- Seals a clean-out door under the lowest point of a seed conveyor; 300 a year.
- The opening in the flat steel floor is 86 × 76 mm with 8 mm corners. Its centre is the datum.
- Two M6 weld studs stand on the long axis, 57 mm to each side. Each has a foot 9 mm across and 1 mm high.
- A flat steel door, 4 mm thick, is pulled up by a nut on each stud.
- The floor is flat for 56 mm to each side across; lengthwise there are ribs 92 mm behind and 74 mm ahead.
- It holds back dressed seed, dust and rinse water with traces of dressing, without pressure.
- The door is opened between lots, many times a season.

Only two nuts press the door, so the seal must give enough to take up small faults in floor and door. Solid NBR sheet, 2.5 mm thick, is too stiff for that: to squeeze it to 2 takes at least 0.2 × 3.5 MPa = 0.7 MPa, which on 7660 mm² is 5.4 kN. Under that load the door would bow by nearly 0.4 mm between its studs and leave the middle of the long sides almost slack. The gasket must therefore be cut from soft closed-cell NBR sponge, also 2.5 mm thick. At about 0.05 MPa that needs 0.4 kN, or 0.2 kN a nut, and it stands up to rinse water and repeated opening. Nothing stops the door at 2 mm, though: nuts pulled hard would crush the sponge to 1 mm, where the door meets the studs' feet, and it would soon stay flat. The lock nuts must therefore be turned only half a turn after the door touches the sponge, which on M6 is 0.5 mm.

It is cut flat from sheet, 138 × 104 mm, with an opening equal to the floor's so that no seed lodges on a step. The land is 14 mm wide along both sides and stays on the flat part of the floor.

The stud holes are 10 mm. They clear the 9 mm feet, which would otherwise lift the rubber and open a leak beside each stud. Between hole and opening 9 mm of rubber remains, and 7 mm outside it.

The model, in FreeCAD:

```python
"""Drain gasket. X points ahead; the centre of the opening lies at X = 85, Y = 0, and Z = 0 is the face toward the door."""

import FreeCAD as App
import Part
from FreeCAD import Vector

GASKET = 2.5  # closed-cell NBR sponge, squeezed to 2
DRAIN_WINDOW, DRAIN_STUDS_X = (42, 128, -38, 38), (28, 142)


def holes(d, height, *centres):
    return [Part.makeCylinder(d / 2, height, Vector(x, y, 0)) for x, y in centres]


def panel(x0, x1, y0, y1, radius, height):
    box = Part.makeBox(x1 - x0, y1 - y0, height, Vector(x0, y0, 0))
    corners = [e for e in box.Edges if e.BoundBox.ZLength > height / 2]
    return box.makeFillet(radius, corners)


opening = True
thickness = GASKET if opening else 4

cover = panel(DRAIN_STUDS_X[0] - 12, DRAIN_STUDS_X[1] + 12, -52, 52, 8, thickness)
if opening:
    cover = cover.cut(panel(*DRAIN_WINDOW, 8, thickness))
cover = cover.cut(holes(10 if opening else 7, thickness, *[(x, 0) for x in DRAIN_STUDS_X]))

result = cover
Part.show(result)
```
